- Centre of a toy record disc: lamps below light it up, and it is also the pivot on which the disc turns.
- Datum: the disc's underside, z 0, on its axis.
- Disc ring (ABS): a seat 28.2 mm across at z 1.1, above a 23.2 mm hole; its top beside the seat is at z 2.2.
- Fixed bush below: top face at z 3.3, 6.9 mm across, with a bore of 4.85 mm that opens to 4.96 mm at the top. Its lower end is at z -4.4 under one disc and z -4.1 under the other.
- The disc must not lift off.
- Motion: up to 22 degrees, about 1.4 times a second.
- Load: a child's lean of 90 N may land on it.
- Make 400,000 a year, two for each toy.

Light and bearing meet in one piece, so I mould lens and pivot together in smoked ABS, which cements to the ABS ring. The dome is 28 mm across, and its rim sits on the ring's step at z 1.1.

A post tapers from 4.7 to 4.54 mm, which leaves about 0.3 mm in the bush. It ends at z -4.4. A pilot hole from below takes a washer-head screw, which keeps the disc from lifting. Under the shorter bush the post stands 0.3 mm out, so the screw tightens on the post and that disc stays free.

The flat at z 3.3 rests on the bush. A 90 N lean over its 18 mm² ring gives 5 MPa, which is low for ABS. Beyond the flat, the dome is hollowed to about 1.5 mm for light and even cooling. A dimple in the crown takes the gate below the surface, so the seating rim stays clean.

CAD program (FreeCAD, mm):

```python
"""Lens."""

import math
import FreeCAD as App
import Part
from FreeCAD import Vector

PIN_DRAFT = 0.6
PILOT_D = 1.9
LENS_R = 14
DIMPLE_Z, DIMPLE_R = 5.5, 1.5
POST_D = 4.6
POST_LONG = 4.4
BUSH_HIGH = 3.3
UP = Vector(0, 0, 1)


def slope(angle):
    return math.tan(math.radians(angle))


def cone(at, way, length, d, draft):
    """A pin of diameter d at its start, that grows along its way by the draft."""
    return Part.makeCone(d / 2, d / 2 + length * slope(draft), length, at, way)


def pilot(at, way, length):
    """The hole for a tapping screw, from its mouth."""
    return cone(at, way, length, PILOT_D, -PIN_DRAFT)


def tangent_arc(start, end, tangent):
    """An arc from start to end that leaves start along the unit vector tangent."""
    chord = end - start
    way = tangent + chord * (1 / chord.Length)
    middle = start + way * (chord.Length / way.Length ** 2)
    return Part.Arc(start, middle, end).toShape()


outline = Part.makePolygon([Vector(x, 0, z) for x, z in (
    (0, 5.9),
    (0, -POST_LONG),
    (POST_D / 2 - 0.03, -POST_LONG),
    (POST_D / 2 + 0.05, BUSH_HIGH),
    (4, BUSH_HIGH),
    (11.4, 3),
    (LENS_R - 1.4, 1.8),
    (LENS_R - 1.4, 1.1),
    (LENS_R, 1.1),
    (LENS_R, 2),
)])
rim = tangent_arc(Vector(LENS_R, 0, 2), Vector(11.8, 0, 4.5), UP)
top = Part.Arc(Vector(11.8, 0, 4.5), Vector(7, 0, 4.85), Vector(2.6, 0, 4.9)).toShape()
dome = tangent_arc(Vector(0, 0, 5.9), Vector(2.6, 0, 4.9), Vector(1, 0, 0))

profile = Part.Face(Part.Wire(outline.Edges + [rim, top, dome]))
lens = profile.revolve(Vector(0, 0, 0), UP, 360)
lens = lens.cut(pilot(Vector(0, 0, -POST_LONG), UP, POST_LONG + 4.3))
# a dimple in the dome's middle
lens = lens.cut(Part.makeSphere(DIMPLE_R, Vector(0, 0, DIMPLE_Z + DIMPLE_R)))

result = lens
Part.show(result)
```
